This part joins a robot's forearm to the gearbox that rolls it. Distances run forward from the gearbox's output face.

- Gearbox output: 97 mm in diameter, to be centred on its rim; twelve M5 threads on a 72 mm circle, screws tightened to 10 kN each.
- The gearbox's fixed case ends 5 mm behind the output face, and the housing round it 8 mm behind.
- Forearm: an aluminium flange, 160 mm across, with a 96 H7 recess 6 deep and an 86 mm opening beyond; eight M6 screws on a 138 mm circle, put in from the forearm's side.
- A cable tube with a 24 mm press seat, 26 long, is held on the axis and stands out 222 mm to the rear.
- Peak loads: 200 N m of torque and about 900 N m of bending.
- 300 a year.

Twelve M5 heads press on the hub with 10 kN each. Under a head that is 10,000/33 mm² = 300 MPa, too much for common aluminium, so I turn the hub from C45.

It is a 160 mm disc, 10 mm thick, with a rim that reaches 4 mm back over the gearbox's output and centres on its 97 mm edge. That leaves 1 mm to the fixed case. In front, a 96 mm pilot stands 5 mm into the forearm's recess.

The M5 heads sink into this pilot and stay 2 mm below its face. Their friction holds 12 × 10 × 0.15 × 0.036 = 0.65 kN m against 0.2. The M6 threads run through disc and rim, 14 mm in all.

A 48 mm boss carries the tube's bore to the full 26 mm, which keeps the long free end in line. Two chuckings, then drilling and tapping; the outside is painted.

The part in CadQuery (millimetres):

```python
"""Forearm hub."""

import cadquery as cq

PLAY = 0.04
CLEARANCE = {3: 3.4, 4: 4.5, 5: 5.5, 6: 6.6, 8: 9, 10: 11, 12: 13.5, 16: 17.5}
COUNTERBORE = {3: 6.5, 4: 8, 5: 10, 6: 12, 8: 16, 10: 18, 12: 20, 16: 28}


def spigot(d):
    """The radius of a pilot that slides into a bore of d."""
    return (d - PLAY * (2 if d > 100 else 1)) / 2


REDUCER_4_OUTPUT = 97
HUB_4_D, HUB_4_T, HUB_4_LIP, HUB_4_PILOT, HUB_4_BOSS = 160, 10, 4, (96, 5), (48, 26)
HUB_4_SCREWS_PCD, HUB_4_SCREWS_COUNT, HUB_4_SCREWS_SIZE, HUB_4_SCREWS_GRIP = 72, 12, 5, 8
TUBE_4_SEAT = 24
ROOT_SCREWS_PCD, ROOT_SCREWS_COUNT, ROOT_SCREWS_SIZE = 138, 8, 6

HUB_4_PILOT_TOP = HUB_4_T + HUB_4_PILOT[1]
HUB_4_PROFILE = [(REDUCER_4_OUTPUT / 2 + 0.8, -HUB_4_LIP), (HUB_4_D / 2 - 1, -HUB_4_LIP), (HUB_4_D / 2, 1 - HUB_4_LIP), (HUB_4_D / 2, HUB_4_T), (spigot(HUB_4_PILOT[0]), HUB_4_T),
                 (spigot(HUB_4_PILOT[0]), HUB_4_PILOT_TOP - 0.8), (spigot(HUB_4_PILOT[0]) - 0.8, HUB_4_PILOT_TOP), (HUB_4_BOSS[0] / 2, HUB_4_PILOT_TOP),
                 (HUB_4_BOSS[0] / 2, HUB_4_BOSS[1]), (TUBE_4_SEAT / 2 + 0.8, HUB_4_BOSS[1]), (TUBE_4_SEAT / 2, HUB_4_BOSS[1] - 0.8), (TUBE_4_SEAT / 2, 0), (REDUCER_4_OUTPUT / 2, 0),
                 (REDUCER_4_OUTPUT / 2, 0.8 - HUB_4_LIP)]

hub = cq.Workplane("XZ").polyline(HUB_4_PROFILE).close().revolve(360, (0, 0, 0), (0, 1, 0))

# The holes that the screws pass through, with their counterbores
hub = (
    hub.copyWorkplane(cq.Workplane("XY", origin=(0, 0, HUB_4_PILOT_TOP)))
    .polarArray(HUB_4_SCREWS_PCD / 2, 180 / HUB_4_SCREWS_COUNT, 360, HUB_4_SCREWS_COUNT)
    .cboreHole(CLEARANCE[HUB_4_SCREWS_SIZE], COUNTERBORE[HUB_4_SCREWS_SIZE], HUB_4_PILOT_TOP - HUB_4_SCREWS_GRIP)
)

# The threads that the screws go into, at their major diameter
hub = (
    hub.copyWorkplane(cq.Workplane("XY", origin=(0, 0, HUB_4_T)))
    .polarArray(ROOT_SCREWS_PCD / 2, 0, 360, ROOT_SCREWS_COUNT)
    .hole(ROOT_SCREWS_SIZE)
)

result = hub
```
